The upper carrier of a tow crimper head swings on a pin 15.985 mm across, which is clamped in two stands and ends flush with their outer faces. If a clamp slackens, this part must keep the pin from working out of its 16 mm bore: one sits on each end of the pin, under the 13 mm head of an M8 x 20 screw whose thread in the pin is 18 mm deep. A year's 40 heads take 80 of them, and all are exposed to spin finish and hosing.

What holds the pin is the overlap on the stand. At 22 mm the washer reaches 3 mm past the 16 mm bore all round, and 2.5 mm of that bears inside its 0.5 mm chamfer. With one at each end the pin can't move either way.

The 9 mm bore clears the M8 screw and, beside its chamfer, still leaves 1.5 mm under the screw's head all round. At 4 mm thick it leaves 16 mm of the screw for the pin, within the 18 mm of thread. Both faces are alike, so it can't be fitted the wrong way round.

It is turned from 303 bar, which cuts freely and stands the wet without plating.

The part in OpenSCAD (millimetres):

```openscad
// Pivot washer.

$fn = 96;

clear_8 = 9;  // ISO 273 medium
pivot_washer_d = 22;
pivot_washer_t = 4;

bore = clear_8;
d = pivot_washer_d;
width = pivot_washer_t;
edge = 0.5;

// Ring about z with all four corners chamfered.
module chamfered_ring(bore, d, width, edge) {
    wall = (d - bore) / 2;
    rotate_extrude()
        translate([bore / 2, 0])
            hull() {
                translate([0, edge]) square([wall, width - 2 * edge]);
                translate([edge, 0]) square([wall - 2 * edge, width]);
            }
}

chamfered_ring(bore, d, width, edge);
```
